Inside an air mast, a piston slides in an aluminium tube without oil. This ring keeps metal off metal.

- Tube bore: 132 mm, true to 0.3 mm on the diameter.
- Seat on the piston: 113.8 mm in diameter and 22 mm long, between a shoulder and the end of a tube.
- A separate seal below holds the air; the ring need not.
- Side load: 2.7 kN with the mast standing in a storm, and up to 1.0 kN while it slides.
- The stage must sink by its own weight, so friction counts.
- Temperature: −20 to 60 °C in the sun.
- It moves only a few times a month, over 1 m.
- 24 a year.

Low friction without oil decides the material: PTFE, turned from tube. It is soft, so I use the whole seat. The ring is 22 mm wide with 1 mm chamfers on its running edges, and 2.7 kN on 131 × 20 mm makes 1.0 MPa. That is low enough to limit creep, and storms are short.

The outside is 131.2 mm, or 0.4 mm a side less than the bore, which covers the tube's tolerance. The inside is 114 mm, a slip fit on the seat.

PTFE grows about five times as much as aluminium. Over 40 K the ring gets some 2 mm longer round its circumference, and a closed ring would take up most of its play in the bore. An 8 mm slit gives that growth somewhere to go. The slit may leak, since the seal does that work.

CAD program (build123d, mm):

```python
"""Wear ring 120."""

from build123d import *

TUBES = (140, 120, 100, 80, 60)
TUBE_STEP = 20
TUBE_WALL = 4
SLIP = 0.1
STOCK_SLIP = 0.4  # on each side, against the faces of a tube as drawn, which hold 0.3 on their diameter
RING_SLIT = 8
FOOT_RELIEF = 1
WEAR_H = 22


def turned(profile, mode=Mode.ADD, fillets=None):
    """A profile of (radius, z) turned about z; fillets: the radius at some of its corners."""
    with BuildSketch(Plane.XZ) as half:
        Polygon(*profile, align=None)
        for corner, radius in (fillets or {}).items():
            fillet(half.vertices().sort_by_distance((*corner, 0))[0], radius)
    revolve(half.sketch, axis=Axis.Z, mode=mode)


def block(low, high, mode=Mode.ADD):
    with Locations((Vector(low) + Vector(high)) / 2):
        Box(*(abs(v) for v in Vector(high) - Vector(low)), mode=mode)


def bore_radius(d):
    return d / 2 - TUBE_WALL


def pilot_radius(d):
    """The radius of the ring's seat on the piston, which runs on up into a counterbore in the end of the piston's own tube."""
    return bore_radius(d) + FOOT_RELIEF - SLIP


def wear_ring_profile(d):
    inner, outer = pilot_radius(d), bore_radius(d + TUBE_STEP) - STOCK_SLIP
    return [(inner + SLIP, -WEAR_H), (outer - 1, -WEAR_H), (outer, 1 - WEAR_H), (outer, -1), (outer - 1, 0), (inner + SLIP, 0)]


d = TUBES[1]

with BuildPart() as ring:
    turned(wear_ring_profile(d))
    block((0, -RING_SLIT / 2, -WEAR_H), (d, RING_SLIT / 2, 0), Mode.SUBTRACT)

result = ring.part
```
